In a 96-channel pipetting head this left wall ties the plates together and lands on a depth screw; positions are (y, z), rearward from the nozzles' middle and up from the cylinder block's underside. Its inner face meets M4 threads in block (±41, 6 and 16), front plate (−54.5, 45 and 55) and back plate (52.5, 30 and 118), an M5 thread (53, 78), a rocker's 8 mm bush (−33, 92) and a shaft's 14 mm bush, 6 mm long (22, 78), pressed down with 520 N. A deck lies on it at z 131 with M3 screws at y −30 and 28, 3 mm outside the inner face, a cover 6.15 mm outside that face has M3 screws (−45, 30 and 122), the screw head pushes up with at most 50 N (51.5, −28.5), a fixed hook passes at z −30, and 300 are made yearly.

One flat plate can hold both bearings and every joint, so the bearings' positions depend on one milling set-up rather than on assembly. It is 6061, anodised.

The thickness is 6 mm. That supports the shaft's bush over its full length, at 520 / (14 x 6) = 6.2 MPa, and leaves 1.5 mm of metal each side of the M3 threads in the top edge. It also leaves only 0.15 mm to the cover, so the eight M4 screws are countersunk flush.

At the rear a foot, 8 mm wide, reaches down to z = −28.5 to meet the depth screw. With the push 2.5 mm in front of its middle, it carries 50 / (8 x 6) + 50 x 2.5 / (6 x 8² / 6) = 3 MPa, which is little for 6061, and passes the fixed hook with 1.5 mm to spare. Its root has a 6 mm radius, which a cutter leaves anyway.

A window of 28 x 80 mm between the two bearings takes out about 35 g.

CAD program (OpenSCAD, mm):

```openscad
// Left side plate. Its rear foot lands on the height screw.

$fn = 96;
eps = 0.01;

BLOCK = [112, 96, 30];
SIDE_T = 6;
HEAD_FRONT = -60;
HEAD_REAR = 58;
DECK_Z = 131;
FOOT_Z = -28.5;
INSIDE_X = BLOCK[0] / 2;
BLOCK_END_HOLES = [for (y = [-41, 41], z = [6, 16]) [y, z]];
BACK_END_HOLES = [[52.5, 30], [52.5, 118]];
FRONT_END_HOLES = [[-54.5, 45], [-54.5, 55]];
DECK_HOLES = [[59, -30], [59, 28]];
COVER_HOLES = [[-45, 30], [-45, 122]];
ROCKER_Y = -33;
ROCKER_Z = 92;
LOAD_Y = 22;
LOAD_Z = 78;
LOAD_STOP_Y = 53;
PITCH = [[3, 0.5], [4, 0.7], [5, 0.8], [6, 1], [7, 0.5], [8, 1.25], [12, 1.5]];
CLEARANCE = [[3, 3.4], [4, 4.5], [5, 5.5], [6, 6.6]];

function xy(p) = [p[0], p[1]];
function unit(v) = v / norm(v);

// Points of the arc of radius r that rounds corner b between a and c.
function arc(a, b, c, r) =
    let (
        u = unit(a - b),
        v = unit(c - b),
        half = acos(u * v) / 2,
        centre = b + unit(u + v) * r / sin(half),
        from = b + u * r / tan(half) - centre,
        start = atan2(from[1], from[0]),
        sweep = sign(cross(v, u)) * (180 - 2 * half),
        steps = ceil($fn * abs(sweep) / 360)
    )
    [for (i = [0:steps])
        let (t = start + sweep * i / steps)
        centre + r * [cos(t), sin(t)]];

// A polygon; a third number rounds that corner.
module outline(corners) {
    n = len(corners);
    polygon([
        for (i = [0:n - 1])
            let (
                b = corners[i],
                a = corners[(i + n - 1) % n],
                c = corners[(i + 1) % n]
            )
            each len(b) == 3 ? arc(xy(a), xy(b), xy(c), b[2]) : [b]
    ]);
}

// Places on the outer face, looking along -x; the points give y and z.
module on_side(points) {
    for (p = points)
        translate([-SIDE_T, p[0], p[1]])
            rotate([0, -90, 0])
                children();
}

// Places on the top edge; the points give x and y.
module on_deck(points) {
    for (p = points)
        translate([p[0], p[1], DECK_Z])
            children();
}

module drill(d, depth) {
    translate([0, 0, -depth])
        cylinder(d = d, h = depth + eps);
}

module tap(d, depth) {
    pitch = lookup(d, PITCH);
    drill(d, depth);
    drill(d - pitch, depth + 2 * pitch);
}

module countersink(d, through) {
    drill(lookup(d, CLEARANCE), through);
    translate([0, 0, -0.62 * d])
        cylinder(r1 = d / 2, r2 = 1.12 * d + eps, h = 0.62 * d + eps);
}

module profile() {
    difference() {
        outline([
            [-48, 0],
            [50, 0, 6],
            [50, FOOT_Z, 1],
            [HEAD_REAR, FOOT_Z, 1],
            [HEAD_REAR, DECK_Z],
            [HEAD_FRONT, DECK_Z],
            [HEAD_FRONT, 42, 6],
            [-48, 16, 6]
        ]);
        translate([-8, 76])
            offset(r = 8)
                square([28 - 2 * 8, 80 - 2 * 8], center = true);
    }
}

through = SIDE_T + eps;

difference() {
    translate([-SIDE_T, 0, 0])
        rotate([90, 0, 90])
            linear_extrude(SIDE_T)
                profile();

    on_side(concat(BLOCK_END_HOLES, BACK_END_HOLES, FRONT_END_HOLES))
        countersink(4, through);
    on_side([[ROCKER_Y, ROCKER_Z]]) drill(8, through);
    on_side([[LOAD_Y, LOAD_Z]]) drill(14, through);
    on_side([[LOAD_STOP_Y, LOAD_Z]]) drill(lookup(5, CLEARANCE), through);
    on_side(COVER_HOLES) drill(3, through);
    on_deck([for (p = DECK_HOLES) [INSIDE_X - p[0], p[1]]]) tap(3, 9);
}
```
